The sliding rod of a sprung hold-down needs a guide that also closes its barrel. The barrel is 36 mm outside and 26.4 mm inside, with an M28 x 1.5 thread 12 mm deep at its mouth, which is the datum. The rod is 19.9 mm in diameter; its 26.2 mm piston must come to rest 23 mm inside. At the rod's lower end is a pad of 35 mm radius whose top hangs 48 mm below the mouth and must be free to rise 45 mm. A spring pushes with up to 90 N, and the door may meet only the pad's rim, yet the rod must not jam even at a friction of 0.3. Knocks of 100 N come from the side, 64 mm below the mouth. Expect wood dust and little grease; 1,000 a year.

Jamming decides the length. A rod in a guide of length L binds when the push lies more than L / (2 x friction) off its axis. The guide runs from the piston's stop, 23 mm inside, to the end of a 3 mm flange outside, so L is 26 mm and the limit 43 mm. The pad's rim is at 35 mm.

A 100 N knock presses the guide's mouth with about 100 x 87 / 26 = 335 N. I use brass C360, which runs well on a steel rod with little grease and cuts a clean thread. The bore is 20 mm, 0.1 mm over the rod.

The M28 thread ends at 10 mm, inside the barrel's 12 mm, and a relief behind the flange lets it screw fully home. Above the thread the body is 26 mm and slips into the barrel.

It is turned from 32 mm hexagon bar. The corners are cut to the barrel's 36 mm, and the flats remain for a spanner.

The part in OpenSCAD (millimetres):

```openscad
// Barrel guide.

$fn = 96;

BARREL_D = 36;
BARREL_THREAD = 28;
GUIDE_FLANGE = 3;
GUIDE_L = 23;  // long enough that a push on the pad's rim does not jam the ram
GUIDE_BORE = 20;
GUIDE_AF = 32;
GUIDE_ROOT = 26;
GUIDE_RELIEF = 2.5;
GUIDE_THREAD = 10;

eps = 0.01;

// A body of revolution about Z through [radius, z] corners.
module turned(points) {
    rotate_extrude() polygon(points);
}

module flange() {
    translate([0, 0, -GUIDE_FLANGE])
        linear_extrude(GUIDE_FLANGE)
            intersection() {
                circle(d = GUIDE_AF / cos(30), $fn = 6);
                circle(d = BARREL_D);
            }
}

root = GUIDE_ROOT / 2;
crest = BARREL_THREAD / 2;

module barrel() {
    turned([
        [0, -eps],
        [root, -eps],
        [root, GUIDE_RELIEF],
        [crest, GUIDE_RELIEF],
        [crest, GUIDE_THREAD - 1],
        [root, GUIDE_THREAD],
        [root, GUIDE_L],
        [0, GUIDE_L]
    ]);
}

difference() {
    union() {
        flange();
        barrel();
    }
    translate([0, 0, -GUIDE_FLANGE - eps])
        cylinder(d = GUIDE_BORE, h = GUIDE_FLANGE + GUIDE_L + 2 * eps);
}
```
